This block carries one free-running corner wheel of a 35 kg robot and stands on the steel base plate, flush with its edge.

- Wheel: 100 mm, on a sleeve that an M8 × 60 screw clamps against the block's outer face. Sleeve and washer take up 45.6 of the screw.
- The wheel's axis is 10 above the plate, and its middle 24 outside the block's face.
- Plate holes: two for M6 × 16 screws from below, 15 in from that face, 13 to either side of the wheel's axis. The plate is 5 thick.
- Load: 90 N upward when braking; allow three times that over carpet edges.
- Four per robot, 800 a year, left and right alike.

The floor pushes the wheel up, so it tries to lever the block off the plate about its inner edge. That makes the block's depth the size that matters. I make it 30 deep, with the M6 screws in its middle. At 270 N the moment is 270 × 54 = 14.6 N m, and over 15 mm and two screws that is about 490 N each, easy for an M6 that is 11 mm deep in aluminium.

It is 40 wide and 22 high, milled from 6061 bar. The M8 hole crosses between the two M6 holes with 6 mm of metal to each, and 6 mm below it. The M8 screw reaches 14.4 into its thread. All three holes go right through, so chips and taps run out freely. The block is symmetrical and fits either side.

The part in CadQuery (millimetres):

```python
"""Omni block."""

import cadquery as cq

PLATE_Z, PLATE_T = 35, 5
PLATE_TOP = PLATE_Z + PLATE_T
OMNI_D = 100
OMNI_BLOCK, OMNI_SCREW_Y = (30, 40, 22), 13


block = (
    cq.Workplane("XY")
    .box(*OMNI_BLOCK, centered=(True, True, False))
    .edges("|Z")
    .fillet(3)
    .faces(">Z")
    .workplane(origin=(0, 0, 0))
    .pushPoints([(0, -OMNI_SCREW_Y), (0, OMNI_SCREW_Y)])
    .hole(2 * 3)
    .faces(">X")
    .workplane(origin=(0, 0, OMNI_D / 2 - PLATE_TOP))
    .hole(2 * 4)
)

result = block
```
